An air tube (4 mm) and two cables (3.2 mm) run along the outer face of a robot's forearm bar. Design the body of the clamp that seats them; 300 a year.

Looking along the bar, with z outward: the bar fills y = −5 to 5 and z = −0.5 to 6.5. It may not be drilled. The leads lie side by side in a soft slit sleeve that fills a round-ended window, 11.4 mm wide and 5 mm high, centred at z = 10.5. A strap with the window's upper half closes it from z = 10.5 up. A flat cap lies against the bar's inner face. M2.5 screws at y = ±8 run from the cap into threads in the strap.

The clamp mustn't creep along the bar at 150 m/s², and every gram counts. The leads go in with their plugs already on.

Since the bar can't be drilled, the clamp has to grip it. The body straddles the bar in a 10.1 mm channel whose floor rests on the outer face. Its legs end 0.2 mm short of the bar's inner face. When the two screws draw cap and strap together, the cap therefore meets the bar before the legs, and the bar is squeezed.

The upper face is the seam, at mid-height of the window, with the lower half of the window cut into it. With the strap off, finished leads are simply laid in. Between window and bar 1.5 mm of metal remains.

I mill it from 6061 flat bar: outline and half window first, then the channel and holes from below. It is 21 mm wide, which leaves a little over 1 mm outside each 2.7 mm screw hole, and only 8 mm long, to save mass.

The model, in CadQuery:

```python
"""Cable clamp. Straddles the bar, in the bar's own frame. Two screws draw the cap under it and the strap over it together."""

import cadquery as cq

CLEAR = {2.5: 2.7, 3: 3.4, 4: 4.5, 5: 5.5, 8: 9, 12: 13.5}
BAR_W = 10
BAR_INNER = -0.5
BAR_OUTER = 6.5
CLAMP_L = 8
CLAMP_W = 21
CLAMP_SEAM = 10.5
CLAMP_SCREW_Y = 8
CLAMP_GRIP = 0.2
CLAMP_CHANNEL = BAR_W + 0.1
CLAMP_WINDOW = (11.4, 5)
CLAMP_SPOTS = [(0, -CLAMP_SCREW_Y), (0, CLAMP_SCREW_Y)]


def clamp_outline():
    """Seen along the bar, y across it: the body up to the seam, with the lower half of the window."""
    foot = BAR_INNER + CLAMP_GRIP
    width, height = CLAMP_WINDOW
    return (
        cq.Sketch()
        .push([(0, (foot + CLAMP_SEAM) / 2)])
        .rect(CLAMP_W, CLAMP_SEAM - foot)
        .reset()
        .push([(0, CLAMP_SEAM)])
        .slot(width - height, height, mode="s")
        .reset()
    )


channel = cq.Workplane("XY", origin=(0, 0, BAR_INNER)).box(
    CLAMP_L, CLAMP_CHANNEL, BAR_OUTER - BAR_INNER, centered=(True, True, False)
)

clamp = (
    cq.Workplane("YZ")
    .placeSketch(clamp_outline())
    .extrude(CLAMP_L / 2, both=True)
    .cut(channel)
    .copyWorkplane(cq.Workplane("XY", origin=(0, 0, CLAMP_SEAM)))
    .pushPoints(CLAMP_SPOTS)
    .hole(CLEAR[2.5])
)

result = clamp
```
